We need the piece that joins a drive wheel of a small indoor robot to its gear motor. All positions run outward from the gearbox's face.

The gearbox has a 12 mm boss that ends at 6 mm. Its 6 mm shaft ends at 21 mm, is 5.5 mm over a flat that runs from 7.9 mm to the end, and has an M3 thread in its end, 7 mm deep. The wheel's web lies from 26 to 28.5 mm. It has a 12 mm centre hole and three holes for M4 screws on a 25 mm circle. A rib behind the web leaves 38 mm of diameter free.

The wheel carries 20 N at 19 mm and up to 0.87 N m, in both directions. Travel is counted in the motor, so there must be no play in rotation. The wheel must come off without disturbing your piece. Dry rooms; 4,000 a year.

Three jobs need separating: driving, staying on, and having no play. A D-shaped bore, 0.02 mm over the shaft, drives. An M3 screw and washer in the shaft's end keep the hub on; they sit in an 8 mm pocket whose floor is level with the shaft's end at 21 mm. An M4 set screw at 14.5 mm presses on the flat and takes up the play.

The hub starts at 7.5 mm, clear of the gearbox's boss. Its 18 mm neck leaves 6 mm of metal round the shaft for the set screw's thread. The flange is 34 mm across, inside the wheel's rib, and 6 mm thick, so the three M4 threads run through solid metal. An 11.8 mm pilot centres the wheel and ends flush with its web.

I turn it from 6061-T6 bar. The flat leaves room for only a 5 mm hole, so the broach cuts the round of the bore as well as the flat. Flange and pilot are therefore finished after broaching, on a mandrel that fits the D, so the wheel runs true.

The model, in CadQuery:

```python
"""Wheel hub. The D bore drives it, the end screw keeps it on, and the set screw takes up the play.

z runs outward along the axle from the robot's centre plane; the gearbox's face lies at z = 96.5 (MOTOR_Y).
"""

import math
import cadquery as cq

MOTOR_Y = 96.5
WEB_IN, WEB_OUT = 122.5, 125
HUB_IN, HUB_D, HUB_FLANGE_D, HUB_FLANGE_T, HUB_PILOT_D, HUB_PCD, HUB_SET_SCREW = 104, 18, 34, 6, 12, 25, 111
SHAFT_D = 6
SHAFT_FLAT = 2.5
SHAFT_L = 21
HUB_POCKET_D = 8
LEAD_IN = 0.4


def d_bore():
    """For a 6 mm motor shaft, 5.5 over its flat, which lies toward -x."""
    r, flat = SHAFT_D / 2 + 0.01, SHAFT_FLAT + 0.02
    half = math.sqrt(r**2 - flat**2)
    return cq.Workplane("XY").moveTo(-flat, -half).threePointArc((r, 0), (-flat, half)).close()


neck, flange, pilot, under = HUB_D / 2, HUB_FLANGE_D / 2, HUB_PILOT_D / 2 - 0.1, WEB_IN - HUB_FLANGE_T
bore, mouth, pocket, floor = SHAFT_FLAT, SHAFT_D / 2 + LEAD_IN, HUB_POCKET_D / 2, MOTOR_Y + SHAFT_L

hub = (
    cq.Workplane("XZ")
    .polyline([(bore, HUB_IN + mouth - bore), (mouth, HUB_IN), (neck - 0.5, HUB_IN), (neck, HUB_IN + 0.5), (neck, under), (flange, under),
               (flange, WEB_IN), (pilot, WEB_IN), (pilot, WEB_OUT - 0.5), (pilot - 0.5, WEB_OUT), (pocket, WEB_OUT), (pocket, floor), (bore, floor)])
    .close()
    .revolve(360, (0, 0, 0), (0, 1, 0))
)
shaft = d_bore().extrude(WEB_OUT).rotate((0, 0, 0), (0, 0, 1), -90)
hub_screws = (
    cq.Workplane("XY", origin=(0, 0, under))
    .polarArray(HUB_PCD / 2, 30, 360, 3)
    .circle(4 / 2)
    .extrude(HUB_FLANGE_T)
)
set_screw = cq.Workplane("XZ", origin=(0, 0, HUB_SET_SCREW)).circle(4 / 2).extrude(-HUB_D)

result = hub.cut(shaft).cut(hub_screws).cut(set_screw)
```
